This is the lower half of a quadcopter's red body; landing gear and payload hang from posts of the frame, so it carries only a fan and two buttons. From the centre in the arm plane, x aft and y right, the posts' 6 mm spigots, 1.6 long below 8 mm shoulders, end 64 mm down at (±96, ±100), (±124, ±100), (-94, ±71) and (60, ±71), in mm; frame lobes 50 wide and 40 high reach radius 184 on the diagonals, and arm sockets, 28 thick from radius 226, go on outward. An upper half of the same outline meets it in the arm plane. A 50 mm fan at (58, 104), its screws 40 apart, must carry off 70 W; M10 and M12 buttons sit at (127, 74) and (127, 48), grommets for 14 mm holes at (-72, 92) and (-8, -98). It flies in dry weather; 30 a year, with little tooling money.

Thirty a year with little tooling money points to vacuum forming. The upper half shares the outline, so one tool can make both. I form it in ABS sheet, 1.6 mm thick, over a male tool, and paint it red. The belly keeps nearly all of that thickness. The sides have about 1.6 times the area of the sheet they come from, so they thin to about 1 mm, though the program draws them at 1.6; the fan and buttons sit on the belly. A thicker sheet would leave the belly proud of the 1.6 mm spigots, and the landing gear would then bear on plastic.

The body is a rounded box 300 x 296 mm with 3 degrees of draft, so it leaves the tool. A belt 390 mm across surrounds it, and four tapering fairings cover the frame's lobes. The router opens them at radius 236, where they clear the sockets.

The twelve post holes are 6.5 mm for the 6 mm spigots. The spigots pass right through, so what hangs below bears on metal and the plastic is only trapped.

Five slots under the fan give about 1,100 mm² of inlet, and eight ahead of the centre about 1,860 mm² of outlet, so air crosses the middle of the body. Two 3 mm drains let condensation out. Slots and large holes are routed, small ones drilled in a jig.

CAD program (CadQuery, mm):

```python
"""Lower shell. Built belly up, as it is formed."""

import math
import cadquery as cq

MOTOR_RADIUS = 500
CLEAR = {2: 2.4, 2.5: 2.9, 3: 3.4, 4: 4.5, 5: 5.5}
WALL = 1.6
DRAFT = 3
BOX_L, BOX_W, BOX_R, BOX_H, BOX_EDGE = 300, 296, 84, 64, 8
BELT_R, BELT_NOSE_H, BELT_SIDE_H, BELT_BLEND = 195, 43, 57, 9  # the tail is like the nose
FAIRING_FROM, FAIRING_L, FAIRING_R, FAIRING_END, FAIRING_BLEND = 110, 137, 46, 236, 6
GROMMETS = ((-72, 92), (-8, -98))
GROMMET_HOLE = 14
DRAINS, DRAIN_D = ((118, -40), (-128, 40)), 3
FAN_AT = (58, 104)
FAN_PITCH = 40
VENT_W, INLET_PITCH, INLETS, OUTLET_AT, OUTLET_L, OUTLET_PITCH, OUTLETS = 6, 9, (30, 42, 46, 42, 30), (-52, -8), 40, 13, 8
ARMING_AT, STOP_AT, PANEL_HOLE, STOP_HOLE = (127, 74), (127, 48), 10.2, 12.2  # under the tail, below the rotors
SPIGOT_HOLE = 6.5
HOOP_X = 110
SADDLE_Y = 100
SADDLE_BOLT = 14
RAIL_Y = 60
HANGER_X = (-94, 60)
CLIP_SCREW = 11
SIDES = (-1, 1)
CORNERS = [(i, j) for i in SIDES for j in SIDES]


def polar(radius, angle):
    return radius * math.cos(math.radians(angle)), radius * math.sin(math.radians(angle))


def blend(a, b, width):
    """The nearer of two surfaces, with a fillet where they meet."""
    return min(a, b) - max(width - abs(a - b), 0) ** 2 / (4 * width)


def rounded_corner(a, b, radius):
    return math.hypot(max(a + radius, 0), max(b + radius, 0)) + min(max(a, b) + radius, 0) - radius


def off_box(x, y, z):
    side = rounded_corner(x - BOX_L / 2, y - BOX_W / 2, BOX_R) + z * math.tan(math.radians(DRAFT))
    return rounded_corner(side, z - BOX_H, BOX_EDGE)


def off_skin(x, y, z):
    """How far a point lies outside the skin. Belt and fairings lean in from the seam by the draft."""
    x, y, r, lean = abs(x), abs(y), math.hypot(x, y), z * math.tan(math.radians(DRAFT)) * (1 - z / BOX_H)
    fall = (BELT_R - BOX_L / 2) / (BELT_NOSE_H + (BELT_SIDE_H - BELT_NOSE_H) * (y / r) ** 2) ** 2
    belt = (r - BELT_R + fall * z * z) / math.hypot(1, 2 * fall * z)
    along, across = ((x + y) / math.sqrt(2) - FAIRING_FROM) / FAIRING_L, math.hypot((x - y) / math.sqrt(2), z) / FAIRING_R
    fairing = math.hypot(along, across) * (math.hypot(along, across) - 1) / math.hypot(along / FAIRING_L, across / FAIRING_R)
    fade = min(max(BOX_H - z, 0.01) / (2 * BOX_EDGE), 1)
    return blend(blend(belt, fairing, FAIRING_BLEND) + lean, off_box(x, y, z), BELT_BLEND * fade)


def reach(off, way):
    """Where a ray from the centre meets a surface."""
    near, far = 1, MOTOR_RADIUS
    while far - near > 1e-5:
        middle = (near + far) / 2
        near, far = (middle, far) if off(*(v * middle for v in way)) < 0 else (near, middle)
    return cq.Vector(*way) * near


def skin_point(angle, height, inset):
    on_box = reach(lambda x, y, z: off_box(x, y, height) - 1e-7, (*polar(1, angle), 0)) + cq.Vector(0, 0, height)
    if height == BOX_H:
        return on_box - cq.Vector(0, 0, inset)
    point = reach(off_skin, on_box.normalized().toTuple())
    steps = [cq.Vector(0.01, 0, 0), cq.Vector(0, 0.01, 0), cq.Vector(0, 0, 0.01 * bool(height))]
    normal = cq.Vector(*(off_skin(*(point + d).toTuple()) - off_skin(*(point - d).toTuple()) for d in steps))
    return point - normal.normalized() * inset


def ring_line(height, inset):
    """One closed line round the skin, in four like quarters."""
    points = [skin_point(1.5 * k, height, inset) for k in range(61)]
    ends = [cq.Vector(0, (points[1] - points[0]).Length, 0), cq.Vector(-(points[-1] - points[-2]).Length, 0, 0)]
    quarter = cq.Edge.makeSpline(points, tangents=ends, parameters=list(range(len(points))), scale=False)
    return cq.Wire.assembleEdges([
        quarter,
        quarter.mirror("YZ"),
        quarter.rotate(cq.Vector(0, 0, 0), cq.Vector(0, 0, 1), 180),
        quarter.mirror("XZ"),
    ])


def hull(inset):
    """Half of the body, lofted from the seam up to the flat top."""
    heights = [(BOX_H - BOX_EDGE) * k / 16 for k in range(16)] + [BOX_H - BOX_EDGE + polar(BOX_EDGE, a)[1] for a in (0, 22.5, 45, 67.5, 90)]
    return cq.Workplane(obj=cq.Solid.makeLoft([ring_line(height, inset) for height in heights]))


def half_shell():
    """Both halves come off one tool; each is screwed to the frame's posts and comes off again."""
    fairing_ends = (
        cq.Workplane("XY")
        .polarArray(FAIRING_END + FAIRING_R / 2, 45, 360, 4)
        .box(FAIRING_R, 2 * FAIRING_R, 2 * FAIRING_R)
    )
    return hull(0).cut(hull(WALL)).cut(fairing_ends)


GEAR_POSTS = [(i * HOOP_X + k * SADDLE_BOLT, j * SADDLE_Y) for i, j in CORNERS for k in SIDES]
RAIL_POSTS = [(x, j * (RAIL_Y + CLIP_SCREW)) for j in SIDES for x in HANGER_X]
BELLY_POSTS = GEAR_POSTS + RAIL_POSTS
FAN_SCREWS = [(FAN_AT[0] + i * FAN_PITCH / 2, FAN_AT[1] + j * FAN_PITCH / 2) for i, j in CORNERS]
BELLY_HOLES = [(BELLY_POSTS, SPIGOT_HOLE), (DRAINS, DRAIN_D), (FAN_SCREWS, CLEAR[3])]
BELLY_PORTS = [(GROMMETS, GROMMET_HOLE), ([ARMING_AT], PANEL_HOLE), ([STOP_AT], STOP_HOLE)]
BELLY_VENTS = ([((FAN_AT[0], FAN_AT[1] + (k - len(INLETS) // 2) * INLET_PITCH), length) for k, length in enumerate(INLETS)]
               + [((OUTLET_AT[0], OUTLET_AT[1] + (k - (OUTLETS - 1) / 2) * OUTLET_PITCH), OUTLET_L) for k in range(OUTLETS)])

openings = cq.Workplane("XY", origin=(0, 0, BOX_H))
for places, d in BELLY_HOLES + BELLY_PORTS:
    openings = openings.pushPoints([(x, -y) for x, y in places]).circle(d / 2)
for (x, y), length in BELLY_VENTS:
    openings = openings.pushPoints([(x, -y)]).slot2D(length, VENT_W)

result = half_shell().cut(openings.extrude(2 * WALL, both=True))
```
